- Rolls a pool robot's tail over the pool's edge as the owner hauls it out, so that the hull doesn't scrape.
- Turns on a fixed stainless pin, 3 mm across, whose axis lies 4 mm inside the tail's curved skin.
- Housing: a slot 9 wide, with an arched roof 9 mm from the pin's axis.
- The tracks on either side reach 8.5 mm beyond the skin. On flat ground they must touch first.
- Worst load: the whole robot with its water on one roller, 160 N, at hand speed.
- Wet, with sand, never greased.
- 60,000 a year.

With the pin 4 mm under the skin, a 16 mm roller stands 4 mm proud. That takes the edge before the hull does and still leaves the tracks 4.5 mm ahead. It clears the housing's roof by 1 mm, and at 8 mm wide it has 0.5 mm each side for sand to fall through.

Acetal runs on a stainless pin in water without grease. The full 160 N on a 3 x 8 mm bearing is 6.7 MPa, which it bears at hand speed. The bore is 3.24 mm, loose enough to keep turning when gritty.

A solid roller would be a lump 6 mm thick from bore to tread, which sinks and moulds slowly. So hub and rim are joined by a 2.4 mm web, with a recess on each side. The part is symmetrical about its middle plane, so it parts there and goes in either way round. Rounded edges keep it from catching on coping.

The model, in FreeCAD:

```python
"""Roller."""

import FreeCAD as App
import Part
from FreeCAD import Vector

ROLLER_D = 16
ROLLER_W = 8
PIN_D = 3


def outline(points):
    """A closed outline in XZ. A point is (x, z); [x, z] between two points lies on an arc that joins them."""
    edges, start, through = [], Vector(points[0][0], 0, points[0][1]), None
    for p in [*points[1:], points[0]]:
        v = Vector(p[0], 0, p[1])
        if isinstance(p, list):
            through = v
            continue
        edges.append(Part.Arc(start, through, v).toShape() if through is not None else Part.makeLine(start, v))
        start, through = v, None
    return Part.Wire(edges)


def turned(points):
    """A profile (r, z), turned about Z."""
    return Part.Face(outline(points)).revolve(Vector(0, 0, 0), Vector(0, 0, 1), 360)


r, w = ROLLER_D / 2, ROLLER_W / 2
half = [(r, 0), (r, 1.2), (r - 0.1, w - 1.2), [r - 0.45, w - 0.35], (r - 1.3, w), (r - 2.2, w), (r - 2.4, 1.2), (3.8, 1.2), (3.6, w), (PIN_D / 2 + 0.12, w)]
roller = turned(half + [type(p)((p[0], -p[1])) for p in half[:0:-1]])

result = roller
Part.show(result)
```
